Under the front edge of a wardrobe's floor board runs a rail that ties the base together, hidden behind the plinth. Heights are from the room floor.

- It spans 1,532 mm between the two side boards, which are 16 mm thick.
- The floor board rests on it at 94 mm.
- The plinth stands directly in front: 25 mm thick, 1,574 mm wide, its front face on show. A cut-out in its lower edge reaches up to 24 mm, and the rail must not be seen through it.
- Two base supports, 16 mm thick, butt against its rear face 244.5 mm either side of the middle.
- Load: the front half of an even 200 N on the floor of a 1,002.5 mm bay, which one support divides.
- Home assembly with a screwdriver. 6,000 a year.

The rail has little to carry: about 52 N over the longest span of 521.5 mm, which stresses it by under 0.3 MPa. Its joints and its hiding place set the section.

I make it 66 mm high, from 28 to 94 mm above the floor, so its lower edge stays 4 mm above the top of the plinth's cut-out. That height takes two fixings 32 mm apart at each joint, which stop the rail from turning.

The board is 18 mm MDF, sawn, bored and painted. Two 8 mm dowels enter each end with 5 mm of board on either side. At the rear, each support gets a bolt hole 12 mm deep, leaving 6 mm, and a dowel hole.

Six countersunk holes, 280 mm apart, take screws from behind into the plinth, so the plinth's face needs no fixings.

The part in OpenSCAD (millimetres):

```openscad
// Front rail.

$fn = 96;

BOARD = 16;
SIDE_SET = 3;  // the sides stand this far inside the pilasters' outer edges
GLIDE_H = 4;
BASE_CLEAR = 28;  // the base's rails clear the floor
FRONT_RAIL_T = 18;  // bears the bottom's front edge and holds the plinth
PLINTH_H = 90;
PILASTER_W = 41;
DOOR_W = 492;
GAP = 3;
M4_CLEAR = 4.5;
PITCH = 32;
BOLT_PILOT = 5;
BOLT_HOLE = 12;
DOWEL_D = 8;
DOWEL_L = 30;
DOWEL_IN = 10;
DOWEL_AIR = 1;
CUP_K = 6;
OVERLAY_EDGE = -3.5;
PLINTH_SCREWS = [-700:280:700];
PLINTH_SCREW_Z = 46;
BASE_LEVELS = [74, 74 - PITCH];
OPENING = 3 * DOOR_W + 4 * GAP;
BODY_W = OPENING + 2 * PILASTER_W;
CARCASS_W = BODY_W - 2 * SIDE_SET;
INNER_W = CARCASS_W - 2 * BOARD;
BASE_Z = GLIDE_H + PLINTH_H;
PART_X = -DOOR_W / 2 + CUP_K - OVERLAY_EDGE - BOARD / 2;
RAIL_H = BASE_Z - BASE_CLEAR;
RAIL_Z = BASE_Z - RAIL_H / 2;  // the rail's middle above the floor

bolt_z = BASE_LEVELS[0] - RAIL_Z;
dowel_z = BASE_LEVELS[1] - RAIL_Z;
screw_d = 4;  // plinth screw
eps = 0.01;

// hole from the origin's plane up along z
module hole(d, depth) {
    translate([0, 0, -eps])
        cylinder(h = depth + eps, d = d);
}

// through hole with a 90 degree countersink
module csk_hole(d, csk_d, depth) {
    hole(d, depth + eps);
    translate([0, 0, -eps])
        cylinder(h = csk_d / 2 + eps, r1 = csk_d / 2 + eps, r2 = 0);
}

// places a tool on the back, pointing into the rail
module on_back(x, z) {
    translate([x, FRONT_RAIL_T / 2, z])
        rotate([90, 0, 0])
            children();
}

// places a tool on an end, pointing into the rail; side is 1 or -1
module on_end(side, z) {
    translate([side * INNER_W / 2, 0, z])
        rotate([0, -side * 90, 0])
            children();
}

difference() {
    cube([INNER_W, FRONT_RAIL_T, RAIL_H], center = true);

    // plinth screws, countersunk in the back
    for (x = PLINTH_SCREWS)
        on_back(x, PLINTH_SCREW_Z - RAIL_Z)
            csk_hole(M4_CLEAR, 2 * screw_d, FRONT_RAIL_T);

    // bolts and dowels of the two base supports
    for (x = [PART_X, -PART_X]) {
        on_back(x, bolt_z) hole(BOLT_PILOT, BOLT_HOLE);
        on_back(x, dowel_z) hole(DOWEL_D, DOWEL_IN + DOWEL_AIR);
    }

    // dowels into the sides
    for (side = [1, -1], z = [bolt_z, dowel_z])
        on_end(side, z) hole(DOWEL_D, DOWEL_L - DOWEL_IN + DOWEL_AIR);
}
```
